On a laboratory tube mixer a padded plate slides down two upright posts onto the tubes and is clamped there. This is the taller post; the raised plate also swings aside about it. Heights are in mm from the floor of its seat.
- Seat: 20.2 across and 2 deep in a 15 mm steel base plate, with an 11 mm countersunk hole for an M10 screw from below, tightened to 25 kN.
- The plate rides on two bushes, 20.4 inside, and can be lifted off. Raised by 120, its upper bush starts at 353 and must stay guided over 8.
- An M6 clamp screw presses on the post with up to 1.7 kN.
- A cover is lowered over the fixed post; its roof lies at 62.5 to 64.
- Somebody may push the top sideways with 150 N, in any direction.
- Height available: 429.
- Wiped with 70% ethanol. 600 a year.

Bushes slide on this post and a clamp screw bites into it, so a coating would be scraped off. It is bare 303 stainless bar, 20 mm thick, turned.

At 365 mm long, with a 3 mm chamfer to lead the bushes on, it is straight up to 362 mm. The raised plate's upper bush is then guided over 9 mm.

The foot has an M10 thread, 26 mm deep. A push of 150 N on top makes 150 x 0.365 = 55 N m there. The screw's 25 kN keep the seat shut up to 25 kN x 714 mm³ / 219 mm² = 81 N m.

A 5 mm cross hole, 50 mm up, takes a bar that holds the post while the screw is tightened. The cover's roof later hides it. This is the weakest section: 150 N x 315 mm / 452 mm³ = 105 MPa nominal, where 303 yields at about 200 MPa.

A ring line, 0.25 mm deep, runs round the post 32.5 mm below the top.

CAD program (OpenSCAD, mm):

```openscad
// Rear post. The long post, with a fine round groove as its ring line.

$fn = 96;
eps = 0.01;

POST_D = 20;
POST_CHAMFER = 3;
REAR_POST_L = 365;
POST_SCREW = 10;
POST_PITCH = 1.5;
POST_THREAD = 26;
TOMMY_D = 5;  // cross hole to hold a post by
TOMMY_Z = 50;
MARK_DOWN = 32.5;
MARK_R = 0.5;
MARK_DEEP = 0.25;

function drill_depth(pitch, depth) = depth + 3 * pitch;

// A threaded hole from z = 0 upward that ends in the drill's point; depth is that of the thread.
module blind_hole(d, pitch, depth) {
    r = (d - pitch) / 2;
    full = drill_depth(pitch, depth);
    rotate_extrude()
        polygon([
            [0, -eps], [d / 2, -eps],
            [d / 2, depth], [r, depth],
            [r, full], [0, full + r / tan(59)]
        ]);
}

module post(length, marked = true) {
    r = POST_D / 2;
    difference() {
        rotate_extrude()
            polygon([
                [0, 0], [r, 0],
                [r, length - POST_CHAMFER], [r - POST_CHAMFER, length],
                [0, length]
            ]);

        blind_hole(POST_SCREW, POST_PITCH, POST_THREAD);

        translate([0, 0, TOMMY_Z])
            rotate([90, 0, 0])
                cylinder(d = TOMMY_D, h = POST_D + 2, center = true);

        if (marked)
            translate([0, 0, length - MARK_DOWN])
                rotate_extrude()
                    translate([r - MARK_DEEP + MARK_R, 0])
                        circle(MARK_R);
    }
}

post(REAR_POST_L);
```
